The moving table of a small slide runs on a rail at the beam's side and is pushed by a nut inside the beam. Sizes are from the screw's axis and the table's middle.
- Two guide blocks: centres 18 mm to each side along the travel and 9 mm up. Their mounting faces are 28.5 mm in front of the axis, their upper sides 19 mm up. Each has four M3 threads, 3 mm deep, on 10 x 15 mm (along x up).
- Beam: its top is 19 mm up.
- Nut carrier: flat top 20.5 mm up, with two M5 threads 26 mm apart above the axis. It must be free to shift sideways by 0.8 mm before it is tightened.
- Users bolt tools to the top or the front with M4 screws, and need a way to locate them on the front.
- Load: 5 kg on top, and 100 N along the travel at the top face.

The guide blocks face forward and the nut carrier faces up, so the table is an L. I mill it in one piece from 6061-T6 and cut both inner faces in one setting. A bolted corner would need squaring each time.

The top is 11 mm thick and the leg 8 mm; the whole is 58 x 55.5 x 42 mm. A ledge 3 mm wide rests on the guide blocks' upper sides and lines them up. Eight counterbores, 4.5 mm deep, let M3 x 6 screws enter the blocks by 2.5 mm, short of the 3 mm thread's end.

Over the axis, two 6.6 mm holes give the M5 screws 0.8 mm each way, and 15 mm counterbores sink their heads and washers.

Tools get six M4 holes in the top and four in the front, with a 4 mm dowel hole in the front. The upper front pair is blind, 9 mm deep, because deeper holes would run into those from the top.

The part in CadQuery (millimetres):

```python
"""Carriage. The origin lies on the screw's axis, under the middle of the table."""

from math import radians, tan
import cadquery as cq

TAP_DRILL = {3: 2.5, 4: 3.3, 5: 4.2, 22: 21}
CLEARANCE = {3: 3.4, 4: 4.5, 16: 16.2}
DRILL_POINT = 118
GUIDE_SCREW = (3, 6)
BEAM_SIZE = 38
SLOT_OFFSET = 9  # height of the guide blocks' centres above the axis
SEAT_DEPTH = 0.5
GUIDE_HEIGHT = 10
GUIDE_WIDTH = 20
GUIDE_THREAD = GUIDE_SCREW[0]
GUIDE_HOLES = (10, 15)
GUIDE_SPACING = 36
CARRIAGE_LENGTH, CARRIAGE_HEIGHT, TABLE_THICKNESS, LEG_THICKNESS, TABLE_GAP = 58, 42, 11, 8, 1.5
LEDGE_WIDTH = 3  # datum for the guide blocks' sides
GUIDE_COUNTERBORE, GUIDE_SINK = 8, 4.5
HANGER_PITCH = 26
HANGER_COUNTERBORE = 15
HANGER_SINK = 8.5
HANGER_HOLE = 6.6  # wide, so that the nut finds the screw's line
LOAD_THREAD, LOAD_HOLES, LOAD_FRONT_ROW = 4, (47, 31), -23
LOAD_THREAD_DEPTH, LOAD_DRILL_DEPTH = 7, 9
DOWEL_HOLE = 4
RAIL_BASE = SEAT_DEPTH - BEAM_SIZE / 2
TABLE_UNDERSIDE = BEAM_SIZE / 2 + TABLE_GAP
TABLE_TOP = TABLE_UNDERSIDE + TABLE_THICKNESS
TABLE_BACK, LEG_BOTTOM = BEAM_SIZE / 2, TABLE_TOP - CARRIAGE_HEIGHT
LEG_INSIDE = RAIL_BASE - GUIDE_HEIGHT
LEG_OUTSIDE = LEG_INSIDE - LEG_THICKNESS
LEDGE_UNDERSIDE = SLOT_OFFSET + GUIDE_WIDTH / 2
GUIDE_STATIONS = [-GUIDE_SPACING / 2, GUIDE_SPACING / 2]
GUIDE_PATTERN = [(i * GUIDE_HOLES[0] / 2, j * GUIDE_HOLES[1] / 2) for i, j in ((-1, -1), (-1, 1), (1, 1), (1, -1))]
GUIDE_SCREWS = [(x + u, SLOT_OFFSET + v) for x in GUIDE_STATIONS for u, v in GUIDE_PATTERN]
HANGERS = [-HANGER_PITCH / 2, HANGER_PITCH / 2]
TOP_HOLES = [(i * LOAD_HOLES[0] / 2, y) for i in (-1, 1) for y in (LOAD_FRONT_ROW, -LOAD_HOLES[1] / 2, LOAD_HOLES[1] / 2)]
UPPER_SIDE_HOLES, LOWER_SIDE_HOLES = ([(i * LOAD_HOLES[0] / 2, SLOT_OFFSET + j * LOAD_HOLES[1] / 2) for i in (-1, 1)] for j in (1, -1))


def drill_point(d):
    return d / 2 / tan(radians(DRILL_POINT / 2))


def turned(*outline):
    """A body of revolution about z, from (radius, z) corners."""
    return cq.Workplane("XZ").polyline(outline).close().revolve(360, (0, 0), (0, 1))


def blind_tapped_hole(d, thread_depth, drill_depth):
    """Runs down from z = 0 and ends in the drill's point."""
    core = TAP_DRILL[d] / 2
    return turned((0, 0), (d / 2, 0), (d / 2, -thread_depth), (core, -thread_depth), (core, -drill_depth), (0, -drill_depth - drill_point(2 * core)))


carriage = (
    cq.Workplane("YZ")
    .polyline([(TABLE_BACK, TABLE_TOP), (LEG_OUTSIDE, TABLE_TOP), (LEG_OUTSIDE, LEG_BOTTOM), (LEG_INSIDE, LEG_BOTTOM), (LEG_INSIDE, LEDGE_UNDERSIDE),
               (LEG_INSIDE + LEDGE_WIDTH, LEDGE_UNDERSIDE), (LEG_INSIDE + LEDGE_WIDTH, TABLE_UNDERSIDE), (TABLE_BACK, TABLE_UNDERSIDE)])
    .close()
    .extrude(CARRIAGE_LENGTH / 2, both=True)
)
load_hole = blind_tapped_hole(LOAD_THREAD, LOAD_THREAD_DEPTH, LOAD_DRILL_DEPTH).val()

table = cq.Workplane("XY", origin=(0, 0, TABLE_TOP))
carriage = (
    carriage.copyWorkplane(table)
    .pushPoints([(x, 0) for x in HANGERS])
    .cboreHole(HANGER_HOLE, HANGER_COUNTERBORE, HANGER_SINK, TABLE_THICKNESS)
    .copyWorkplane(table)
    .pushPoints(TOP_HOLES)
    .hole(LOAD_THREAD, TABLE_THICKNESS)
)

leg = cq.Workplane("XZ", origin=(0, LEG_OUTSIDE, 0))
carriage = (
    carriage.copyWorkplane(leg)
    .pushPoints(GUIDE_SCREWS)
    .cboreHole(CLEARANCE[GUIDE_THREAD], GUIDE_COUNTERBORE, GUIDE_SINK, LEG_THICKNESS)
    .copyWorkplane(leg)
    .pushPoints(UPPER_SIDE_HOLES)
    .cutEach(lambda loc: load_hole.moved(loc), True)
    .copyWorkplane(leg)
    .pushPoints(LOWER_SIDE_HOLES)
    .hole(LOAD_THREAD, LEG_THICKNESS)
    .copyWorkplane(leg)
    .pushPoints([(0, SLOT_OFFSET)])
    .hole(DOWEL_HOLE, LEG_THICKNESS)
)

result = carriage
```
